Job: press the upper jaw of a pipe vise down with 10 kN when a fitter puts 30 Nm on the handle, hold that without slipping back, and lift the jaw again.

All heights are from the underside of the screw's foot. The nut is a Tr20 × 4 thread in a cast crown, 43 mm long with a 16 mm core. It lies at 122.7 to 165.7 mm when the screw is right down, and at 21.5 to 64.5 mm when it is right up. The foot turns on a hard, flat jaw back. A two-piece slide closes round it afterwards: a chamber 23 mm wide and 6.4 mm high, then a 12 mm hole up to 21 mm. The slide hangs on the foot when lifted.

The screw is fitted from above, foot first, through the nut. A 13 mm handle bar slides crosswise in its top, clear of the crown. It works greased, outdoors; 3,000 a year.

The foot has to pass the nut's 16 mm core and still lift the slide. So it is a button 15 mm across and 6 mm high, under an 11 mm neck that runs in the slide's 12 mm hole. The neck is the weakest section: 10,000 N / 95 mm² = 105 MPa, which C45 carries well.

The thread runs from 22 to 166 mm, with a 2.5 mm chamfer at its start, so it fills the crown at both ends of travel to within about 3 mm. Its lead angle is 4.05°, well below the friction angle of almost 9°, so the screw doesn't run back.

The head is 30 mm across and 24 mm high, with a 13.5 mm cross hole for the bar. It starts at 188 mm, 22 mm clear of the crown when the screw is right down.

It is turned from bright bar, with a 4 mm relief where the thread ends, then cross-drilled and zinc plated.

CAD program (CadQuery, mm):

```python
"""Feed screw. Greased. The button presses on the jaw, and lifts the slide by its collar."""

import math
import cadquery as cq

SCREW_D = 20
PITCH = 4
SCREW_CORE = 15.5
GROOVE_TIP = 1.45
BUTTON_D = 15
BUTTON_HEIGHT = 6
NECK_D = 11
THREAD_FROM, THREAD_TO, RELIEF, RELIEF_D = 22, 166, 4, 15
HEAD_D, HEAD_HEIGHT, SCREW_LENGTH, CROSS_HOLE = 30, 24, 212, 13.5
SCREW_START = THREAD_FROM - PITCH // 2


def tan(degrees):
    return math.tan(math.radians(degrees))


def thread_groove(root, crest, start, turns):
    """The turns of a right-hand trapezoidal groove about z."""
    flare = GROOVE_TIP / 2 + abs(crest - root) * tan(15)
    turn = (
        cq.Workplane("XZ")
        .polyline([(root, -GROOVE_TIP / 2), (crest, -flare), (crest, flare), (root, GROOVE_TIP / 2)])
        .close()
        .sweep(cq.Wire.makeHelix(PITCH, PITCH, root), isFrenet=True)
    )
    return (
        cq.Workplane("XY")
        .pushPoints([(0, 0, start + k * PITCH) for k in range(turns)])
        .eachpoint(turn.val())
    )


head = SCREW_LENGTH - HEAD_HEIGHT
screw = (
    cq.Workplane("XZ")
    .polyline([
        (0, 0), (BUTTON_D / 2 - 0.5, 0), (BUTTON_D / 2, 0.5), (BUTTON_D / 2, BUTTON_HEIGHT), (NECK_D / 2, BUTTON_HEIGHT),
        (NECK_D / 2, THREAD_FROM), (BUTTON_D / 2, THREAD_FROM), (SCREW_D / 2, THREAD_FROM + (SCREW_D - BUTTON_D) / 2),
        (SCREW_D / 2, THREAD_TO), (RELIEF_D / 2, THREAD_TO), (RELIEF_D / 2, THREAD_TO + RELIEF), (SCREW_D / 2, THREAD_TO + RELIEF),
        (SCREW_D / 2, head), (HEAD_D / 2 - 1, head), (HEAD_D / 2, head + 1),
        (HEAD_D / 2, SCREW_LENGTH - 1.5), (HEAD_D / 2 - 1.5, SCREW_LENGTH), (0, SCREW_LENGTH),
    ])
    .close()
    .revolve(360, (0, 0, 0), (0, 1, 0))
)
screw = screw.cut(
    thread_groove(SCREW_CORE / 2, SCREW_D / 2 + 0.5, SCREW_START, (THREAD_TO + RELIEF // 2 - SCREW_START) // PITCH)
)
cross_hole = (
    cq.Workplane("YZ", origin=(0, 0, SCREW_LENGTH - HEAD_HEIGHT / 2))
    .circle(CROSS_HOLE / 2)
    .extrude(HEAD_D, both=True)
)

result = screw.cut(cross_hole)
```
